- Lets the user see a green indicator lamp through the front of an electrical relay, and closes the hole over it against fingers.
- The front wall is 1.6 mm thick, with a round hole of 5.4 mm. Take the wall's inner face as datum.
- The lamp is 3 mm across, on the hole's axis, with its top 1.7 mm behind the datum.
- Behind the wall, the space within 5 mm of the axis is free down to the lamp.
- Nothing may stand out beyond the front face. The lens goes in from behind and must not come out forwards.
- Air from -40 to 80 °C, in a cabinet with mains voltage.
- 30,000 a year.

Clear, tough and flame-retardant: polycarbonate V0 gives all three, and a small injection mould makes it at this volume.

The window is 5.2 mm across, 0.1 mm clear of the hole all round. Its top ends 1.5 mm above the datum, so it stays 0.1 mm below the front face. The outer 0.6 mm is domed.

Behind the wall sits a flange, 8 mm across and 1 mm thick. It cannot pass the hole, so the lens cannot come out forwards, and it gives a ring 1.3 mm wide for glue. The glue alone takes a push from the front. The flange ends 0.7 mm short of the lamp.

The gate is on the flange's edge, where its mark is hidden. The mould parts at the flange's seat.

The model, in FreeCAD:

```python
"""Lens."""

import math

import FreeCAD as App
import Part
from FreeCAD import Vector

HEIGHT = 35.5
PLAY = 0.1
ROOF_Z = 33.9
LAMP_HOLE = 5.4
LENS_DOME, LENS_FLANGE, LENS_FLANGE_T = 0.6, 8, 1

r, top = LAMP_HOLE / 2 - PLAY, HEIGHT - ROOF_Z - PLAY
dome_r = (r**2 + LENS_DOME**2) / (2 * LENS_DOME)
dome_mid = Vector(r / 2, 0, top - dome_r + math.sqrt(dome_r**2 - (r / 2) ** 2))

outline = Part.makePolygon([
    Vector(0, 0, top),
    Vector(0, 0, -LENS_FLANGE_T),
    Vector(LENS_FLANGE / 2, 0, -LENS_FLANGE_T),
    Vector(LENS_FLANGE / 2, 0, 0),
    Vector(r, 0, 0),
    Vector(r, 0, top - LENS_DOME),
])
dome = Part.Arc(Vector(r, 0, top - LENS_DOME), dome_mid, Vector(0, 0, top)).toShape()
profile = Part.Face(Part.Wire(outline.Edges + [dome]))
lens = profile.revolve(Vector(0, 0, 0), Vector(0, 0, 1), 360)

result = lens
Part.show(result)
```
